- Three spacers hold the fixed end plate of an electromagnetic brake off its magnet body. They also guide the moving armature between the two.
- Datum: the end plate's inner face. The spacers stand on it at 34.5 mm radius.
- Between the faces lie a 4 mm friction disc, a 4.8 mm armature and an air gap that must be 0.15 mm.
- The armature has 5.6 mm reamed holes. It slides on the spacers by the air gap and may turn by no more than 12 arc minutes.
- The disc, 62.5 mm across, turns between them.
- An M3 screw runs through each and clamps it.
- Side load: 3.5 Nm from the armature, shared by three.
- Yearly need: 15,000.

The length is the function: 4 + 4.8 + 0.15 = 8.95 mm. Any error goes straight into the air gap, so the sleeves are turned from bar and then ground to length within 0.01 mm.

The outside is 5.5 mm. In a 5.6 mm hole that leaves 0.1 mm, which at 34.5 mm radius is 10 minutes of play, and the armature still slides. The sleeve also stays 0.5 mm clear of the disc's rim. The side load is only 3.5 / 0.0345 / 3 = 34 N each.

A 3.2 mm bore passes the M3 screw and leaves a wall of 1.15 mm to carry the clamping force. I use 303 stainless because it turns freely, does not rust where the armature slides, and hardly carries flux from the magnet body to the end plate.

The part in CadQuery (millimetres):

```python
"""Brake sleeve."""

import cadquery as cq

WEB_AT = 164
BRAKE_L = 20
BRAKE_AT = WEB_AT - BRAKE_L
AIR_GAP = 0.15
ARMATURE_T = 4.8
DISC_T = 4
ARMATURE_AT = BRAKE_AT - AIR_GAP - ARMATURE_T
DISC_AT = ARMATURE_AT - DISC_T
SLEEVE_D = 5.5
SLEEVE_BORE = 3.2
SLEEVE_L = BRAKE_AT - DISC_AT

inner = SLEEVE_BORE
outer = SLEEVE_D
length = SLEEVE_L

result = cq.Workplane("XY").circle(outer / 2).circle(inner / 2).extrude(length)
```
